Please design the axle for the roller that meets the pallets on a conveyor stop. The roller is 12 mm across and 6 mm wide with a 4 mm bore, and turns freely in grease. It sits in the middle of a fork. From the fork's mid-plane, each ear runs from 3.25 to 6.4 mm out and has a 4 mm bore. A shim ring, 4 x 8 x 0.3 mm, lies against the outside of each ear.

A queue of pallets leans on the roller with up to 130 N. The roller turns under that load whenever the stop drops, 2 million times in its life. A worn roller must be changeable on the line, without a press. There is dust and some oil mist. Allow for 3,000 pieces yearly.

Changing the roller without a press rules out an interference fit, so the pin slides in and is held by an E-clip at each end. Its diameter is 3.95 mm, 0.05 mm under the bores.

The ears and shims together measure 13.4 mm. The grooves start 13.5 mm apart, which leaves 0.1 mm; with the clips' own play in their grooves, the pin floats 0.2 mm endways. Each groove is 3.2 mm at its root and 0.65 mm wide for a 0.6 mm clip, with 1.2 mm of pin beyond it to back the clip. That makes 17.2 mm overall, with 0.3 mm bevels to start it in the bores.

Bending is small: 65 N at each ear gives about 216 N mm, or 36 MPa. Wear matters more, since the roller rubs on the pin at 5.4 MPa, so I use hardened shafting, turned for the grooves, then ground and plated.

The model, in FreeCAD:

```python
"""Roller pin."""

import FreeCAD as App
import Part
from FreeCAD import Vector

EDGE = 0.3
SLIP = 0.05  # taken off a shaft that slides in a reamed or bored hole
LEVER_W = 12.8
ROLLER_PIN_D = 4
ROLLER_CLIP = (3.2, 7, 0.6)
PIN_END, PIN_FLOAT, CLIP_PLAY = 1.2, 0.05, 0.05
ROLLER_WASHER = (4.1, 8, 0.3)  # DIN 988 shim ring
ROLLER_SPAN = LEVER_W + 2 * ROLLER_WASHER[2] + 2 * PIN_FLOAT


def ring(outside, bore, z, height):
    base = Vector(0, 0, z)
    return Part.makeCylinder(outside / 2, height, base).cut(Part.makeCylinder(bore / 2, height, base))


def pin_length(span, clip):
    return span + 2 * (clip[2] + CLIP_PLAY + PIN_END)


d = ROLLER_PIN_D
play = SLIP
span = ROLLER_SPAN
clip = ROLLER_CLIP

length = pin_length(span, clip)
pin = Part.makeCylinder((d - play) / 2, length, Vector(0, 0, -length / 2))
pin = pin.makeChamfer(EDGE, [e for e in pin.Edges if isinstance(e.Curve, Part.Circle)])

groove = clip[2] + CLIP_PLAY
for z in (span / 2, -span / 2 - groove):
    pin = pin.cut(ring(d, clip[0], z, groove))

result = pin
Part.show(result)
```
